A suction elbow with an M5 stud, 4 mm of thread and an 8 mm hexagon has to be held on the flat side of a module whose wall is only 3 mm thick, and this part gives it a seat. From the centre of a 4 mm air hole in that wall, M3 threads lie 7.5 mm to each side along the module, for low-head screws with heads 6 mm across and 1.5 high; a ledge runs 5.5 mm below and a switch slot begins 13 mm above. To one side, 12.5 mm along the module from the air hole, an end cap stands 1.5 mm proud of the wall. It works indoors in a clean room under light suction, and 1,500 are needed a year.

The wall alone would give an M5 stud fewer than four turns, so the block must supply the thread. At 5.5 mm thick it takes all 4 mm of the stud, five turns, and the stud's end stays clear of the wall.

It is milled from 6061 flat bar, then faced to thickness and anodised. The outline is 23 x 9 mm: long enough for both screws, and 1 mm clear of the ledge and of the end cap. Counterbores of 6.4 mm, 1.5 deep, bring the heads flush, so they don't foul the elbow as it is turned in, and leave 4 mm of metal under them. The M5 thread goes right through and opens onto the air hole, so no cross drilling is needed.

The model, in FreeCAD:

```python
"""Port block. z = 0 lies on the module's wall, with the air hole at the origin."""

import FreeCAD as App
import Part
from FreeCAD import Vector

CLEAR = {3: 3.4, 4: 4.5}
LOW_HEAD_H = 1.5
PORT_L = 23
PORT_H = 9
PORT_T = 5.5
PORT_SCREWS = 15
PORT_R = 1
PORT_BORE_D = 6.4


def bore(x, d, depth):
    return Part.makeCylinder(d / 2, depth, Vector(x, 0, PORT_T - depth))


block = Part.makeBox(PORT_L, PORT_H, PORT_T, Vector(-PORT_L / 2, -PORT_H / 2, 0))
corners = [e for e in block.Edges if e.BoundBox.ZLength > PORT_T / 2]
block = block.makeFillet(PORT_R, corners)

for s in (-1, 1):
    x = s * PORT_SCREWS / 2
    block = block.cut(bore(x, PORT_BORE_D, LOW_HEAD_H))
    block = block.cut(bore(x, CLEAR[3], PORT_T))
block = block.cut(bore(0, 5, PORT_T))  # M5 port for a push-in fitting

result = block
Part.show(result)
```
